- In a two-finger claw this arm turns with the servo's horn. It swings one finger and drives a toothed partner, 1:1 and the opposite way, for the other finger.
- Datum: the servo's shaft. The partner's pivot is 28.5 mm away.
- Horn: 20 mm across, M3 threads 7 mm from the axis; centre screw head 5.5 mm across.
- Finger pivot: 31 mm from the shaft, square to the line of centres when the claw is shut. It is a fixed journal of 4.46 mm with 3.2 mm between its shoulders.
- Travel: 62 degrees open, and up to 3 degrees past shut.
- At the same height lies the eye of a link, 3.8 mm in radius, centred 20 mm along the shut arm and 9.25 mm towards the partner.
- Stall torque 1.08 N m, half of it passed to the partner; 88 N at the finger pivot.
- 5,000 a year.

Gear and arm are one flat piece of 3 mm 5052-H32, which leaves 0.2 mm of end play on the journal. It is blanked, then the teeth are milled and the 4.5 mm eye is reamed.

Teeth of module 1.5 on a 19-tooth wheel give a pitch radius of 14.25 mm, half the centre distance. The travel of 65 degrees is 3.4 pitches, and seven teeth cover it. They carry 540 / 14.25 = 38 N, light work for this size.

The arm's inner edge is straight, 4.25 mm from its centre line, and clears the link's eye by 1.2 mm when shut. The arm widens towards the hub on its outer side only, where there is room.

An 8 mm hole clears the horn's centre screw, and two screws 14 mm apart carry the torque. Only 1.4 mm of metal separates their holes from the middle one, too little to pierce in 3 mm sheet, so they are drilled.

The model, in CadQuery:

```python
"""Drive crank."""

import math
import cadquery as cq

CENTRE_D, BOLT_D, BOLT_R = 8, 3.2, 7
MODULE = 1.5
TEETH = 19
PRESSURE_ANGLE = 20
BACKLASH = 0.15
GEAR_Y = MODULE * TEETH / 2
ROOT_R = GEAR_Y - 1.25 * MODULE
DRIVE_TEETH = (-0.5, 7)
CRANK_L, CRANK_T, CRANK_END_R = 31, 3, 4.25
CRANK_BACK = 6  # the arm widens to this on its outer side only: its inner edge clears the link's eye by 1.2 when shut
EYE_D = 4.5


def polar(radius, degrees):
    return radius * math.cos(math.radians(degrees)), radius * math.sin(math.radians(degrees))


TOOTH_ANGLE, TIP_R = 360 / TEETH, GEAR_Y + MODULE
BASE_R = GEAR_Y * math.cos(math.radians(PRESSURE_ANGLE))


def half_gap(r):
    """Half the angle of a tooth gap at this radius."""
    involute = lambda r: math.degrees(math.tan(math.acos(BASE_R / r)) - math.acos(BASE_R / r))
    return math.degrees((math.pi * MODULE / 2 + BACKLASH) / (2 * GEAR_Y)) - involute(GEAR_Y) + involute(r)


def gap_flank(turn, side):
    """Three points of the involute, root to tip, on one side of the tooth gap that lies at this angle."""
    return [polar(r, turn + side * half_gap(r)) for r in (BASE_R, GEAR_Y, TIP_R)]


def half_root(turn, side):
    """The middle of the arc from the bottom of a gap to the foot of its flank."""
    x, y = polar(BASE_R, half_gap(BASE_R))
    rise = x - ROOT_R
    radius = (rise**2 + y**2) / (2 * rise)
    angle = math.atan2(rise, y)
    x, y = ROOT_R + radius * (1 - math.cos(angle)), radius * math.sin(angle)
    return polar(math.hypot(x, y), turn + side * math.degrees(math.atan2(y, x)))


def gap_angles(teeth):
    """The gaps before, between and after a crank's teeth, anticlockwise."""
    first, count = teeth
    return [90 + (first - 0.5 + k) * TOOTH_ANGLE for k in range(count + 1)]


def toothed_hub(teeth):
    """The hub with its teeth on the +y side; each flank is one arc, and each root a full round."""
    gaps = gap_angles(teeth)
    start, end = polar(ROOT_R, gaps[0]), polar(ROOT_R, gaps[-1])
    profile = cq.Workplane("XY").moveTo(*start)
    for before, after in zip(gaps, gaps[1:]):
        rising, falling = gap_flank(before, 1), gap_flank(after, -1)
        root = half_root(before, 1) if before == gaps[0] else polar(ROOT_R, before)
        profile = (
            profile.threePointArc(root, rising[0])
            .threePointArc(rising[1], rising[2])
            .threePointArc(polar(TIP_R, (before + after) / 2), falling[2])
            .threePointArc(falling[1], falling[0])
        )
    return (
        profile.threePointArc(half_root(gaps[-1], -1), end)
        .threePointArc(polar(ROOT_R, -90), start)
        .close()
        .extrude(CRANK_T)
    )


# The arm along +x, with its straight edge on the +y side
arm = (
    cq.Workplane("XY")
    .moveTo(0, -CRANK_BACK)
    .lineTo(CRANK_L, -CRANK_END_R)
    .threePointArc((CRANK_L + CRANK_END_R, 0), (CRANK_L, CRANK_END_R))
    .lineTo(0, CRANK_END_R)
    .close()
    .extrude(CRANK_T)
)

crank = (
    toothed_hub(DRIVE_TEETH)
    .union(arm)
    .faces(">Z")
    .workplane(origin=(0, 0, CRANK_T))
    .pushPoints([(0, 0)])
    .hole(CENTRE_D)
    .pushPoints([(BOLT_R, 0), (-BOLT_R, 0)])
    .hole(BOLT_D)
    .pushPoints([(CRANK_L, 0)])
    .hole(EYE_D)
)

result = crank
```
